In a motor spindle, a ring is needed between the screwed front cap and the outer ring of the first bearing. It must hold the outer ring tight and keep sealing air off the balls. With the cap screwed home, 2.00 mm is left between the cap's ledge and the bearing's face, and this varies slightly from spindle to spindle. The ledge begins at 20 mm diameter and is broken by three air pockets, each 5 mm across. The bearing's outer ring is 22 mm outside and 19 mm inside at this face, in a 22 mm bore. A 16.8 mm nut turns inside the ring at up to 80,000 rpm and must not touch it. Each tool change pushes up to 420 N forward through the joint. The air is clean and dry, and 1,000 rings a year are needed.

The thickness does the work here. I make it 2.01 mm against the 2.00 mm gap, so the bearing ring is nipped by 0.01 mm. The gap varies, so each washer is turned with stock and ground for its own spindle.

Stainless 303 turns easily and does not rust in the air stream. It needs no hardening. About 48 mm² of ledge is left beside the pockets, so 420 N presses with only 9 MPa. The nip presses harder. The washer, two outer rings and the spacer between them are 20 mm long, so 0.01 mm shortens them by 0.05%. That is about 100 MPa in the rings' 97 mm², or 10 kN, if nothing else gave. The cap's ledge is only 2.5 mm thick and gives about as much as they do, so I reckon with 5 kN, or 104 MPa on the ledge. With the push that makes some 115 MPa, and soft 303 yields at about 200 MPa.

The outside is 21.9 mm, which drops freely into the 22 mm bore. The inside is 17.4 mm, 0.3 mm clear of the turning nut all round. Washer and nut together leave only this gap towards the balls, and the air has an easier way out along the nut.

The part in build123d (millimetres):

```python
"""Cap washer."""

from build123d import *

FLINGER_D = 16.8
AIR_SLIT = 0.3
FRONT_OD = 22
WASHER_T, NIP = 2, 0.01  # the cap's washer is ground to fit, so that the outer rings are nipped when the seam is shut


def steps(start, *rows, inside=False):
    """Points (diameter, z) of a turned outline from rows (diameter or a cone's two, end station, front chamfer, rear chamfer)."""
    points, z, way = [], 0, 2 if inside else -2
    for d, end, front, rear in [(*row, 0, 0)[:4] for row in rows]:
        (a, b), end = d if isinstance(d, tuple) else (d, d), end - start
        points += [(a + way * front, z), (a, z + front), (b, end - rear), (b + way * rear, end)]
        z = end
    return list(dict.fromkeys((round(d, 3), round(z, 3)) for d, z in points))


def bores(start, *rows):
    return steps(start, *rows, inside=True)


WASHER_OUT, WASHER_IN = steps(0, (FRONT_OD - 0.1, WASHER_T + NIP)), bores(0, (FLINGER_D + 2 * AIR_SLIT, WASHER_T + NIP))  # also keeps the sealing air off the balls


def section(outside, inside=None):
    """Half the section of a round piece."""
    inside = inside or [(0, outside[0][1]), (0, outside[-1][1])]
    with BuildSketch(Plane.XZ) as sketch:
        Polygon(*[(d / 2, z) for d, z in outside + inside[::-1]], align=None)
    return sketch.sketch


outside = WASHER_OUT
inside = WASHER_IN

with BuildPart() as piece:
    revolve(section(outside, inside), Axis.Z)

result = piece.part
```
